- Bearing for one end of a tiny hinge shaft. Two face each other in the lugs of an aluminium cap.
- Distances run along the hinge from the joint's centre.
- Shaft: 1.18 mm journal from 5.35 to 6.5 mm, its last 0.15 mm chamfered, with a 1.7 mm shoulder at 5.35.
- Lug: from 5.5 to 7 mm. At the outer face the metal reaches only 1.94 mm from the hinge's axis, and at least 0.6 mm must remain.
- The shaft goes in first; the bearings follow from outside and must set its position and 0.02 mm of total end play, without shims.
- Nothing may stand out beyond 7 mm.
- Load: about 45 N across and 31 N along the shaft at peak, turning slowly through 172°.
- Greased; 240 a year.

The position must be adjustable from outside, so the bush is itself a screw. M2.5 × 0.35 leaves 0.69 mm of lug at the thinnest place, where M3 would leave 0.44 mm, and its fine pitch moves the bush only 0.01 mm for a turn of 10°.

It is turned from phosphor bronze, which runs well on steel at low speed. The journal has 0.99 mm of full diameter in the 1.2 mm bore, and carries 45 N at about 39 MPa.

The length is 1.54 mm: from 0.01 mm off the shaft's shoulder to 0.1 mm inside the lug's outer face. The inner end face takes the thrust. A 1.3 mm hexagon socket, 0.35 mm deep, serves for setting and stops 0.05 mm short of the journal's end, so the key does not touch the shaft. The leading edge is chamfered to start the thread.

Threadlocker on the clean, grease-free thread, kept out of the bore, holds the setting. Without it the turning shaft could creep the bush round, and 10° already changes the end play by 0.01 mm.

Flush with the lug, the bush would have no room for setting outward: each 0.01 mm that the shaft is moved to one side would make the bush there stand 0.01 mm beyond the 7 mm limit. The 0.1 mm by which its outer end lies inside the lug's face allows 0.1 mm of setting either way.

The part in build123d (millimetres):

```python
"""Lug bush. Z points outward along the hinge; z = 0 is the inner end face, 5.36 mm from the joint's centre."""

from build123d import *

CAP_LUG_OUT = 7
SHAFT_HALF = 5.35
JOURNAL_D = 1.2
FLOAT = 0.01
BUSH_D = 2.5
BUSH_HEX = (1.3, 0.35)
SET_ROOM = 0.1  # the outer end lies this far inside the lug's face, so that the bush can be set outward
BUSH_L = CAP_LUG_OUT - SET_ROOM - SHAFT_HALF - FLOAT


def turned(*points):
    """A body of revolution about Z through (radius, z) points."""
    with BuildPart() as body:
        with BuildSketch(Plane.XZ):
            Polygon(*points, align=None)
        revolve(axis=Axis.Z)
    return body.part


def bush_outline(bore, d, length, lead):
    return (bore / 2, 0), (d / 2 - lead, 0), (d / 2, 2 * lead), (d / 2, length), (bore / 2, length)


with BuildPart() as bush:
    add(turned(*bush_outline(JOURNAL_D, BUSH_D, BUSH_L, 0.15)))
    with BuildSketch(Plane.XY.offset(BUSH_L)):
        RegularPolygon(BUSH_HEX[0] / 2, 6, major_radius=False)
    extrude(amount=-BUSH_HEX[1], mode=Mode.SUBTRACT)

result = bush.part
```
